A firefighting robot's vision computer and radio stand on a rack above its body. A flared foot surrounds the rack; this hood closes it from above. Heights are from the seam between the two.

- Foot at the seam: 230 x 470 mm outside, corners R45, wall 3 mm. Inside it a collar stands 12 mm above the seam, 223.6 x 463.6 mm outside, corners R41.8.
- The seam must end up flush and out of sight.
- Units and cables reach 190 mm up, within 75 mm to each side of the middle.
- Each long side needs a flat patch of at least 330 x 250 mm for a painted unit number.
- The plant's pipework hangs 550 mm above the seam.
- It takes a push of 200 N at the top, and spray; the units inside are sealed by themselves.
- Hood and foot come off together for service, so they needn't part. Five a year.

Five hoods a year can't pay for a mould of this size, so it is sintered in PA12, standing on its end, and painted outside. Hood and foot together would be too big for many powder machines, which is why they are two prints.

The number's patch sets the height more than the electronics do. At 335 mm high, with R45 corners and an R40 crown, each long side has 380 x 295 mm of flat.

The wall is 3 mm throughout, to match the foot, with no ribs that would show through the paint. Its plain inside slides over the foot's collar with 0.2 mm for adhesive, and the outer faces meet flush, so the seam can be filled and painted over. That is as drawn: sintered lengths scatter by about 0.3%, which is 1.4 mm on 464 mm, against 0.4 mm of play in all. So try the two dry, sand the collar where it binds, and bond them with a gap-filling epoxy; filler and sanding then level any step outside.

A push of 200 N at the top gives 67 N m. Over the 224 mm between the long sides that is 300 N on a bond 464 x 12 mm: 0.05 MPa.

The model, in CadQuery:

```python
"""The tall housing's hood. z = 0 is the underside of the foot, 108 mm below the seam"""

import cadquery as cq

housing_w = 230
housing_l = 470
housing_h = 443
housing_corner, housing_crown, housing_wall = 45, 40, 3

housing_seam = 108


def housing_body(t):
    """The tall housing's outer shape above the seam, less a wall of t."""
    return (
        cq.Workplane("XY", origin=(0, 0, housing_seam))
        .box(housing_w - 2 * t, housing_l - 2 * t, housing_h - housing_seam - t, centered=(True, True, False))
        .edges("|Z")
        .fillet(housing_corner - t)
        .faces(">Z")
        .edges()
        .fillet(housing_crown - t)
    )


hood = housing_body(0).cut(housing_body(housing_wall))

result = hood
```
